Twelve a year: the flat middle strip of a helicopter cabin's roof, from a seam in the cabin to the nose joint 1,650 mm ahead.

Measure from the seam and the cabin's centre line.
- Frames cross under it at 0, 550, 1,100 and 1,635. On each lies a strap 30 wide and 1 mm thick, which fills the room up to the strip and is bonded to both; the first also closes the seam from below.
- The side coverings run flat under its long edges and end 415 from the centre line. The flat part starts at 440.
- Four round feet of 45 diameter carry a rotor drive through the roof at 1,245 and 1,480, ±185 across. They must not load the roof.
- Cable grommets at 1,165 need a hole of 60 on the centre line and holes of 46 at ±80.
- An antenna at 395 has M5 screws 35 ahead and behind, and cables in the middle.

Rotor wash presses down with 0.75 kPa, in all weathers.

The piece is flat, with ten holes, so I cut it from 1 mm 5052-H32 sheet by laser, outline and openings in one go. Nothing needs bending.

It is 880 wide, which gives a 25 mm bonding lap on each side covering, and 1,649 long, which leaves half a millimetre at each end.

The feet get holes of 48. That leaves 1.5 mm all round, so the drive's lift goes past the skin into the structure below. Rain would run in through that ring, so each foot needs a bead of elastic sealant round it, which isn't drawn. The grommet holes keep their 46 and 60, with 27 mm of sheet between them. The antenna gets two holes of 5.5 and one of 14 for its cables.

Between frames 550 apart, 0.75 kPa bends a continuous 1 mm strip with about 113 MPa. That is below the sheet's yield, and as the skin sags it carries part of the load in tension.

The model, in CadQuery:

```python
"""Front roof skin. x points to the nose. ROOF_HOLES counts it from midway between the two rotor masts, where the seam is at 1545; FEET and RISER_HOLES count from a mast toward that middle, AERIAL_HOLES from the middle of an antenna. The solid's origin is the middle of its underside, 825 ahead of the seam."""

import math
import cadquery as cq


def tan(angle):
    return math.tan(math.radians(angle))


BELLY, ROOF = 250, 1950
HALF = 740  # half the width
ROOF_R = 300
SKIN = 1
SEAM = 1
BAY, FIRST_FRAME, BAYS = 550, -2855, 11
STATIONS = [FIRST_FRAME + BAY * k for k in range(BAYS + 1)]
TAIL_X = -2250
TAIL_SLOPE = 48
TAIL_TIP = TAIL_X - (ROOF - BELLY) / tan(TAIL_SLOPE)
NOSE_X = STATIONS[-1]
GNSS_X = 170
AERIAL_X = 1940
AERIAL_SCREWS = 70
BEAM_Y = 185
MAST_X = 3210
PYLON_SPAN = 420
FEET = [(x, y) for x in (-185, 185, PYLON_SPAN) for y in (-BEAM_Y, BEAM_Y)]
FOOT_HOLE = 48
RISER_X = 500
RISER_Y = 80
RISER_HOLE = 46
TRUNK_HOLE = 60
CLEAR = {3: 3.4, 4: 4.5, 5: 5.5, 6: 6.6, 8: 9, 10: 11, 16: 17}


def flat_skin(start, end, half, holes):
    """A strip that laps over the side skins' edges; holes: (x, y, diameter) along the whole body."""
    skin = cq.Workplane("XY").rect(end - start - SEAM, 2 * half)
    for x, y, d in holes:
        if start < x < end:
            skin = skin.moveTo(x - (start + end) / 2, y).circle(d / 2)
    return skin.extrude(SKIN)


ROOF_SEAMS = (TAIL_TIP, STATIONS[3], STATIONS[8], NOSE_X)
ROOF_HOLES = [(end * (MAST_X - x), y, FOOT_HOLE) for end in (-1, 1) for x, y in FEET]
RISER_HOLES = [(RISER_X, -RISER_Y, RISER_HOLE), (RISER_X, RISER_Y, RISER_HOLE), (RISER_X, 0, TRUNK_HOLE)]
ROOF_HOLES += [(end * (MAST_X - x), y, d) for end in (-1, 1) for x, y, d in RISER_HOLES]
AERIAL_HOLES = [(dx * AERIAL_SCREWS / 2, 0, CLEAR[5] if dx else 14) for dx in (-1, 0, 1)]
ROOF_HOLES += [(x + dx, y, d) for x in (GNSS_X, AERIAL_X) for dx, y, d in AERIAL_HOLES]

result = flat_skin(*ROOF_SEAMS[2:4], HALF - ROOF_R, ROOF_HOLES)
```
